A handling robot stands on a hollow welded pedestal, and this part joins the pedestal's walls to a concrete floor with eight M24 anchors; 800 are needed a year. From its centre, the walls' inner faces stand at x = ±530 mm and y = ±490 mm, and each wall is about 10 mm thick. The floor space is 1,400 x 1,300 mm. When the arm runs into a stop, the pedestal is tipped for an instant with 60 kN m, in any direction. The hall is dusty, and the anchors are drilled on site, so they may be several millimetres out of place.

The tipping moment has to pass from the walls to anchors outside them, so the plate works in bending there. I put the anchors at x = ±585 and y = ±180 and ±530, where a spanner clears the walls. Tipped along y, a corner anchor pulls 60 kN m / 2.36 m = 25 kN, and tipped along x, 60 kN m / 4.68 m = 13 kN. The worst direction lies between the two, and there it pulls √(25² + 13²) = 28 kN, about 46 mm from the wall. That is 1.3 kN m on some 130 mm of plate. At 25.4 mm thick it sees about 93 MPa; half the thickness would see four times that and yield.

Mild steel S235 welds without preheating, and plasma cuts this outline, 1,270 x 1,160 mm, in one pass. The 40 mm holes leave an M24 anchor 8 mm of error each way, under a large washer. No load crosses the middle, so an opening of 800 x 720 with R80 corners takes out about 114 kg and still leaves 130 mm of plate inside the walls.

CAD program (build123d, mm):

```python
"""Pedestal foot."""

from types import SimpleNamespace as Sizes
from build123d import *

PEDESTAL = Sizes(height=810, plate=25.4, faced=24, wall=9.53, foot=(1270, 1160), top=(790, 660), low=(1060, 980), high=(740, 610), opening=(800, 720),
                 fork=(210, 115), fork_at=(230, 165), anchors=[(x, y) for x in (-585, 585) for y in (-530, -180, 180, 530)])
CUT = Mode.SUBTRACT


def outline(points, plane=Plane.XY, radius=0):
    """A polygon with round corners: (u, v) or (u, v, radius)."""
    with BuildSketch(plane) as shape:
        with BuildLine():
            Polyline(*[p[:2] for p in points], close=True)
        make_face()
        for p in points:
            if r := p[2] if len(p) > 2 else radius:
                fillet(shape.vertices().sort_by_distance((*p[:2], 0))[0], r)
    return shape.sketch


def corners(wide, high, radius=0, at=(0, 0)):
    return [(at[0] + u * wide / 2, at[1] + v * high / 2, radius) for u, v in ((-1, -1), (1, -1), (1, 1), (-1, 1))]


def oblong(wide, high, radius=0, plane=Plane.XY, at=(0, 0)):
    return outline(corners(wide, high, radius, at), plane)


def pierce(thick, *patterns):
    """Round holes through a sheet: (diameter, points) for each size."""
    with BuildSketch() as rounds:
        for d, points in patterns:
            with Locations(*points):
                Circle(d / 2)
    extrude(rounds.sketch, thick, mode=CUT)


p = PEDESTAL
with BuildPart() as foot:
    extrude(oblong(*p.foot, 25), p.plate)
    extrude(oblong(*p.opening, 80), p.plate, mode=CUT)
    pierce(p.plate, (40, p.anchors))

result = foot.part
```
